The subject is the body-side half of a waitress robot's left arm: a bent sleeve over a steel core, 300 a year. Guests see and touch it, but the core carries the trays.

Datum: the shoulder's centre on the vertical plane where the two halves meet. The core is a 20 mm square tube, 12 mm inward. It drops 320 mm to the elbow, then rises forward at 22° to the hand, 210 mm below the datum, and ends 362 mm forward. At 305 and 350 mm forward, hexagon posts (10 mm across flats) leave it upward and 10 mm round spacers downward.

At the shoulder a 20 mm square pin enters from the torso, whose flat side is 51 mm inward and turned 3° to our plane. A 62 mm flange on the pin, inside the sleeve, has three M4 threads on a 44 mm circle, one at the top. A 3 mm cable enters at that circle's lowest point.

Stay within 60 mm of the plane. It is wiped daily.

The core takes the load, so this half needs only shape and a wipeable skin. At 300 a year I thermoform it in ABS with a 2.5 mm wall, which needs just a one-sided tool. Splitting the arm on a plane lets each half leave its tool, with 2.5° of draft along its sides. The small flat ends at the shoulder's top and the fingertips, 14 and 18 mm deep, would drag on the tool if they stood square to the plane; they lean 2.5° too, which is 0.6 and 0.8 mm over their depth. Inside, this lowers the shoulder's top by up to 0.24 mm over the 10 mm wide rib that backs the seam, more than the rib's 0.1 mm glue line, so I ask the rib's designer to lower it there by 0.25 mm.

At the shoulder the rounded form is cut to a flat, 48 mm from the joint plane and parallel to the torso, which leaves a 3 mm gap. A 29 mm hole there passes the square pin, about 27.5 mm across its rounded corners. Three 4.5 mm holes take the flange's screws, and a 9 mm hole below takes the cable with a grommet.

In the hand, 15 mm holes on top and 14 mm holes underneath clear posts and spacers by at least 1.7 mm all round. Only soft grommets fill the upper gaps, so the trays' weight stays off the plastic. The rim stops 0.075 mm short of the plane, half of a 0.15 mm glue line.

The model, in CadQuery:

```python
"""Left inner arm. The brief's datum lies at (0, 0, 1135): x runs outward from the joint plane, y backward, and z up from the floor."""

import math
import cadquery as cq


def polar(radius, angle):
    return radius * math.cos(math.radians(angle)), radius * math.sin(math.radians(angle))


CLEAR = {3: 3.4, 4: 4.5, 5: 5.5, 6: 6.6, 8: 9}  # clearance holes
BODY_Y = 55  # the shoulder's centre in the robot's y, in which the rows below are given
ARM_X, ARM_YAW = 216, 3  # parting plane at the shoulder, and its turn toward the hands
ARM_DRAFT = math.tan(math.radians(2.5))  # each arm is two formed halves, with a seam and draft
ARM = [
    (68, 1212, 42, 1212, 8, 14, 2),
    (88, 1203, 22, 1203, 26, 43, 2),
    (104, 1180, 6, 1180, 38, 60, 2.2),
    (110, 1137, 0, 1137, 43, 64, 2.4),
    (107, 1088, 3, 1088, 44, 54, 2.4),
    (103, 1040, 7, 1040, 43, 37, 2.2),
    (99, 960, 11, 960, 41, 33, 2.3),
    (100, 875, 12, 922, 42, 34, 2.3),
    (99, 815, 5, 904, 47, 38, 2.3),
    (74, 785, -7, 896, 46, 40, 2.2),
    (25, 783, -24, 896, 42, 40, 2.2),
    (-50, 809, -76, 907, 35, 38, 2.3),
    (-130, 846, -148, 924, 28, 37, 2.4),
    (-195, 881, -204, 939, 26, 38, 2.7),
    (-250, 898, -252, 942, 26, 43, 2.9),
    (-300, 907, -300, 942, 26, 42, 2.9),
    (-328, 917, -328, 940, 21, 34, 2.6),
    (-338, 925, -338, 935, 11, 18, 2.2),
]
SHOULDER_Z = 1135
CORE_X = -12
HAND_Z = 925
HAND_BOLTS = (-250, -295)
HAND_HOLES = (15, 14)
PIN_HOLE = 29
FLANGE_PCD = 44
ARM_WAY = 9
FLANGE_SCREWS, FLANGE_WAY = [polar(FLANGE_PCD / 2, a) for a in (90, 210, 330)], polar(FLANGE_PCD / 2, 270)
ARM_WALL = 2.5
ARM_GLUE = 0.15
PAD_X = 168


def even(rows, count):
    """So many rows at even steps, on curves that pass through the given rows and never overshoot them."""
    steps = [math.dist(a[:4], b[:4]) ** 0.7 for a, b in zip(rows, rows[1:])]
    rates = [[(v - u) / h for u, v in zip(a, b)] for a, b, h in zip(rows, rows[1:], steps)]
    slopes = [rates[0], *([2 * p * q / (p + q) if p * q > 0 else 0 for p, q in zip(a, b)] for a, b in zip(rates, rates[1:])), rates[-1]]
    out = []
    for i in range(count):
        s, k = i * sum(steps) / (count - 1), 0
        while k < len(steps) - 1 and s > steps[k]:
            s, k = s - steps[k], k + 1
        t, h = s / steps[k], steps[k]
        out.append([(1 + 2 * t) * (1 - t) ** 2 * a + t * (1 - t) ** 2 * h * p + t * t * (3 - 2 * t) * b + t * t * (t - 1) * h * q for a, b, p, q in zip(rows[k], rows[k + 1], slopes[k], slopes[k + 1])])
    return out


def oval(front, back, count=32):
    """Points round a unit oval, with its fullness in front (-y) and behind."""
    for k in range(count):
        c, s = math.cos(math.tau * k / count), math.sin(math.tau * k / count)
        n = back if s > 0 else front
        r = (abs(c) ** n + abs(s) ** n) ** (-1 / n)
        yield r * c, r * s


def arm_rings():
    rings = []
    for ya, za, yb, zb, out, inward, n in even(ARM, 44):
        middle = cq.Vector(0, (ya + yb) / 2 - BODY_Y, (za + zb) / 2)
        half = cq.Vector(0, (yb - ya) / 2, (zb - za) / 2)
        section = [(c * (out if c > 0 else inward), s) for c, s in oval(n, n, 24)]
        rings.append([middle + cq.Vector(x, 0, 0) + (half - half.normalized() * (abs(x) * ARM_DRAFT)) * s for x, s in section])
    return rings


def inset(rings, wall):
    """The rings moved square to their skin, inward by wall or outward if it is negative; the first and the last stay flat."""
    out, n, last = [], len(rings[0]), len(rings) - 1
    for i, ring in enumerate(rings):
        before, after = rings[max(i - 1, 0)], rings[min(i + 1, last)]
        points = [p - (ring[(k + 1) % n] - ring[k - 1]).cross(after[k] - before[k]).normalized() * wall for k, p in enumerate(ring)]
        if i in (0, last):
            across = (ring[0] - ring[n // 2]).cross(ring[n // 4] - ring[3 * n // 4]).normalized()
            middle = sum(points, cq.Vector(0, 0, 0)) * (1 / n)
            points = [p - across * (p - middle).dot(across) for p in points]
        out.append(points)
    return out


def half_skin(rings, wall=0, past=0):
    """The inner half, at x < 0, of a smooth solid lofted through the rings; its rim may reach past that plane."""
    wires, rims, n = [], [], len(rings[0])
    outward = cq.Vector(1, 0, 0)
    for ring in inset(rings, wall):
        points = ring[n // 4 : 3 * n // 4 + 1]
        lean = (points[-1] - points[0]).normalized() * ARM_DRAFT
        ways = [(lean - outward) * abs(points[1].x), (lean + outward) * abs(points[-2].x)]
        start, end = [cq.Vector(past, p.y, p.z) for p in (points[0], points[-1])]
        rims.append((start, end))
        curve = cq.Edge.makeSpline([start, *points[1:-1], end], tangents=ways, parameters=list(range(len(points))), scale=False)
        wires.append(cq.Wire.assembleEdges([curve, cq.Edge.makeLine(end, start)]))
    for k, turn in ((0, -1), (-1, 1)):  # the flat ends lean about their rims, for draft
        wires[k] = wires[k].rotate(*rims[k], turn * math.degrees(math.atan(ARM_DRAFT)))
    return cq.Solid.makeLoft(wires)


ARM_RINGS = arm_rings()
ARM_PAD = cq.Plane(
    cq.Location((0, 0, 0), (0, 0, 1), ARM_YAW)
    * cq.Location(cq.Plane((PAD_X - ARM_X, 0, SHOULDER_Z), (0, -1, 0), (-1, 0, 0)))
)  # the flat at the shoulder, in the left arm's coordinates


def arm_body(wall=0):
    """The inner half of the left arm, or with wall the hollow in it."""
    half = half_skin(ARM_RINGS, wall, wall / 5 - ARM_GLUE / 2)
    beyond = cq.Workplane(ARM_PAD).workplane(offset=-wall).circle(150).extrude(50)
    return cq.Workplane(obj=half).cut(beyond)


result = arm_body().cut(arm_body(ARM_WALL))

# bolt holes through the hand's top (1) and underside (-1), in line with the core
for up, d in zip((1, -1), HAND_HOLES):
    result = result.cut(
        cq.Workplane("XY", origin=(0, -BODY_Y, HAND_Z))
        .pushPoints([(CORE_X, y) for y in HAND_BOLTS])
        .circle(d / 2)
        .extrude(up * 35)
    )

# pin, cable way and flange screws at the shoulder
result = result.cut(
    cq.Workplane(ARM_PAD)
    .circle(PIN_HOLE / 2)
    .moveTo(*FLANGE_WAY)
    .circle(ARM_WAY / 2)
    .pushPoints(FLANGE_SCREWS)
    .circle(CLEAR[4] / 2)
    .extrude(7, both=True)
)
```
